This piece joins a drone's motor to its arm and houses the speed controller. Datum: where the shaft crosses the arm's axis; x outward, z up; mm.

- Arm: 38 tube, ending at x -60, free to grip back to -102. A separate upper clamp half has M3 screws at x -84 and -95, y ±26.5.
- Motor: seat at z 6, 30.9 spigot 1.5 deep, four M4 screws from below at (±14, ±14). Its 90 ring turns from z 10 up. Its three 4.5 leads come down at x 34 to the controller's plug.
- Lid: 90 disc at z -19, M3 screws at (±22.5, ±32). It carries the controller, 58 × 34 × 11, with a plug on top, 7 high, 20 wide and centred on y 0.
- Light: M6 stud, 5 long, from below at x -54.5, z -22. Its leads leave by the stud's end.
- Leads: an 18 bung at z -7.5, between tube and controller.

Lift is 147 N, torque 5.7 N m. Cooling air must rise from controller to motor, in spray. 400 a year.

One milled block does three jobs: cup, motor floor and lower clamp half. At 400 a year milling avoids a casting tool, and 6061, once anodised, stands the spray.

The cup is 86 mm inside with 2 mm walls. It is 21 mm deep, so controller and plug, 18 mm together, keep 3 mm of air above them. The heads of the motor's screws hang 4 mm below the floor, 1 mm past the plug's top, so the plug stands in the 21 mm between them, with 0.5 mm to spare on each side. Four bosses take the lid's screws.

The floor is 4 mm thick, with a 31 mm hole that centres the motor's spigot. Three curved windows, 14 mm wide, let the air through; the outward one also passes the motor's leads. A low rim rises to z 9.4 and stops 0.6 mm short of the turning ring.

Lift bends the joint by 147 N × 60 mm = 8.8 N m at the tube's end. The clamp therefore uses the full 42 mm of tube on offer, with 3 mm of metal under it and tapped ears for the screws. The 18 mm lead hole runs below the tube's centre into the cup. The light's thread opens into it after 5.5 mm, which lets the light's leads in; a stud longer than that would stand out into the hole, toward the cables.

The part in build123d (millimetres):

```python
"""Motor mount. Cup for the speed controller, floor for the motor and lower half of the tube clamp."""

from math import hypot
from typing import NamedTuple
from build123d import *

X = Vector(1, 0, 0)
Z = Vector(0, 0, 1)
SIDES = (1, -1)
ON_BASE = (Align.CENTER, Align.CENTER, Align.MIN)
G_QUARTER = 13.157  # G1/4 to ISO 228, as on pressure washer fittings
PITCH = {2: 0.4, 3: 0.5, 4: 0.7, 5: 0.8, 6: 1, 12: 1.75, 50: 2, G_QUARTER: 1.337}
CLEAR = {2: 2.4, 3: 3.4, 4: 4.5, 5: 5.5}
ARM_D = 38
CLAMP_GAP = 1
POD_D, POD_LOW, POD_TOP, POD_WALL = 90, -19, 9.4, 2
FLOOR_LOW = 2
FLOOR_TOP = 6
PILOT_D = 31
GRIP_FROM, GRIP_TO, HUMP_TO = -102, -60, -47
GRIP_R, GRIP_FLAT, GRIP_BLEND = 22.5, 22, 7.5
EAR_HALF = 31
EAR_TO = -77
EAR_LOW = -11
PINCH_SPOTS = [(x, side * 26.5) for x in (-95, -84) for side in SIDES]
LIGHT_AT = -54.5
LEAD_WAY_D, LEAD_WAY_Z = 18, -7.5  # passes an XT60 plug
LID_BOSS_R = 4.5
LID_SPOTS = [(a * 22.5, b * 32) for a in SIDES for b in SIDES]
VENT_W, VENT_R, VENTS = 14, 34, [(0, 44), (90, 26), (-90, 26)]  # direction and arc of each window in the floor
CARRIER_SPOTS = [(a * 14, b * 14) for a in SIDES for b in SIDES]


class Drilling(NamedTuple):
    """A round hole. kind: through, blind, flat (flat bottom), ream, tap (blind) or tap through."""
    at: tuple
    along: Vector
    d: float
    depth: float
    kind: str = "through"

    @property
    def core_depth(self):
        return self.depth + 2 * PITCH[self.d]


def downward(spots, z, d, depth, kind="through"):
    return [Drilling((x, y, z), -Z, d, depth, kind) for x, y in spots]


def upward(spots, z, d, depth, kind="through"):
    return [Drilling((x, y, z), Z, d, depth, kind) for x, y in spots]


def rod(at, along, d, length, mode=Mode.ADD):
    with Locations(Plane(at, z_dir=along)):
        Cylinder(d / 2, length, align=ON_BASE, mode=mode)


def drill(holes):
    for hole in holes:
        rod(hole.at, hole.along, hole.d, hole.depth, Mode.SUBTRACT)
        if hole.kind == "tap":
            rod(hole.at, hole.along, round(hole.d - PITCH[hole.d], 1), hole.core_depth, Mode.SUBTRACT)


def outline(points, radius=0, on=Plane.XY):
    """A sketch through corners (x, y) or (x, y, own radius)."""
    area = sum(a[0] * b[1] - b[0] * a[1] for a, b in zip(points, [*points[1:], points[0]]))
    with BuildSketch(on) as sketch:
        Polygon(*[p[:2] for p in points][::1 if area > 0 else -1], align=None)
        for x, y, *own in points:
            if r := own[0] if own else radius:
                fillet(sketch.vertices().sort_by_distance((x, y, 0))[0], r)
    return sketch.sketch


def level(z):
    return Plane.XY.offset(z)


def half_shell(r, flat, ear_half, ear, blend, side, on):
    """Section of half a tube clamp without its bore: a round back, blended into two flat ears."""
    with BuildSketch(on) as sketch:
        Circle(r)
        Rectangle(2 * ear_half, 2 * ear)
        fillet([v for v in sketch.vertices() if abs(abs(v.Y) - ear) < 0.01 and abs(v.X) < r], blend)
        with Locations((0, side * (flat + CLAMP_GAP / 2) / 2)):
            Rectangle(4 * ear_half, flat - CLAMP_GAP / 2, mode=Mode.INTERSECT)
    return sketch.sketch


MOUNT_TOP_HOLES = downward(PINCH_SPOTS, -CLAMP_GAP / 2, 3, 8, "tap") + downward(CARRIER_SPOTS, FLOOR_TOP, CLEAR[4], FLOOR_TOP - FLOOR_LOW)
MOUNT_LOW_HOLES = upward(LID_SPOTS, POD_LOW, 3, 7, "tap") + upward([(LIGHT_AT, 0)], -GRIP_FLAT, 6, 9, "tap")
MOUNT_END_HOLES = [Drilling((GRIP_TO, 0, LEAD_WAY_Z), X, LEAD_WAY_D, 20)]

with BuildPart() as part:
    with BuildSketch(level(POD_LOW)) as plan:
        Circle(POD_D / 2)
        Rectangle(-HUMP_TO, 2 * GRIP_R, align=(Align.MAX, Align.CENTER))
        fillet(plan.vertices().filter_by_position(Axis.X, HUMP_TO + 1, 0), GRIP_BLEND)
    extrude(amount=POD_TOP - POD_LOW)
    extrude(half_shell(GRIP_R, GRIP_FLAT, EAR_HALF, -EAR_LOW, GRIP_BLEND, -1, Plane.YZ.offset(GRIP_FROM)), HUMP_TO - GRIP_FROM)
    with BuildSketch(Plane.YZ.offset(GRIP_TO)):
        Circle(GRIP_R)
        Rectangle(POD_D, 2 * GRIP_FLAT, mode=Mode.INTERSECT)
    extrude(amount=HUMP_TO - GRIP_TO)
    for side in SIDES:
        extrude(outline([(EAR_TO, side * 40), (EAR_TO, side * GRIP_R, GRIP_BLEND), (HUMP_TO, side * GRIP_R), (HUMP_TO, side * 40)]), -GRIP_R, mode=Mode.SUBTRACT)
    rod((GRIP_FROM, 0, 0), X, ARM_D, GRIP_TO - GRIP_FROM, Mode.SUBTRACT)
    rod((0, 0, FLOOR_TOP), Z, POD_D - 2 * POD_WALL, POD_TOP - FLOOR_TOP, Mode.SUBTRACT)
    with BuildSketch(level(POD_LOW)) as room:
        Circle(POD_D / 2 - POD_WALL)
        with Locations(*LID_SPOTS):
            Circle(LID_BOSS_R, mode=Mode.SUBTRACT)
        fillet([v for v in room.vertices() if abs(v.Y) > 1 and hypot(v.X, v.Y) > POD_D / 2 - POD_WALL - 0.01], 5)
    extrude(amount=FLOOR_LOW - POD_LOW, mode=Mode.SUBTRACT)
    rod((0, 0, FLOOR_LOW), Z, PILOT_D, FLOOR_TOP - FLOOR_LOW, Mode.SUBTRACT)
    with BuildSketch(level(FLOOR_LOW)):
        for way, arc in VENTS:
            SlotArc(Edge.make_circle(VENT_R, start_angle=way - arc / 2, end_angle=way + arc / 2), VENT_W)
    extrude(amount=FLOOR_TOP - FLOOR_LOW, dir=Z, mode=Mode.SUBTRACT)
    drill(MOUNT_TOP_HOLES + MOUNT_LOW_HOLES + MOUNT_END_HOLES)

result = part.part
```
